Housing tube of a sealed 120 W motor that runs under water in a pool robot.

- Two end caps bear on its ends, 110 mm apart. Their spigots are 72.7 mm across and 12 mm long.
- Each spigot has an O-ring of 2.5 mm cord in a groove 69 mm across, 4.8 to 8.2 mm from the tube's end.
- The stator, 72.84 mm across, is bonded inside and has its own steel yoke for the flux.
- Clamps 3 mm thick hold the tube from outside, within a room 90 mm across.
- 38 W of heat must pass to the water through the wall.
- Outside pressure: 0.4 bar at 4 m depth.
- Chlorinated water, 0 to 45 °C, for years. A leak ends the motor's life.
- 20,000 a year.

Heat and chlorine decide the material: stainless steel 316. The yoke carries the flux, so the tube needn't be magnetic.

It starts as tube of 76.2 mm outside and is bored to 72.9 mm from end to end in one holding. Both O-ring seats and the stator's seat are then on one axis. The cord is squeezed from 2.5 to 1.95 mm, or 22%.

The wall left is 1.65 mm. Over 0.026 m² of surface, 38 W cost about 0.2 K across it. The pressure at 4 m stresses it with 0.04 × 38.1 / 1.65 = 0.9 MPa, so strength isn't the limit. With the clamps it is 82.2 mm across, inside the 90 mm.

A cone 2 mm long at each mouth opens the bore by 1.2 mm and leads the O-ring in without cutting it. It ends well before the ring's place. The ends are faced square for the caps, and the tube is passivated.

The part in CadQuery (millimetres):

```python
"""Motor barrel."""

import cadquery as cq

BARREL_D, BARREL_BORE, BARREL_HALF = 76.2, 72.9, 55  # 3 in x 14 gauge tube, bored

out, bore = BARREL_D / 2, BARREL_BORE / 2
ends = [(bore, BARREL_HALF - 2), (bore + 0.6, BARREL_HALF), (out - 0.3, BARREL_HALF), (out, BARREL_HALF - 0.3)]  # the bore's mouth leads the O-ring in

barrel = (
    cq.Workplane("XZ")
    .polyline(ends + [(r, -z) for r, z in ends[::-1]])
    .close()
    .revolve(360, (0, 0, 0), (0, 1, 0))
)

result = barrel
```
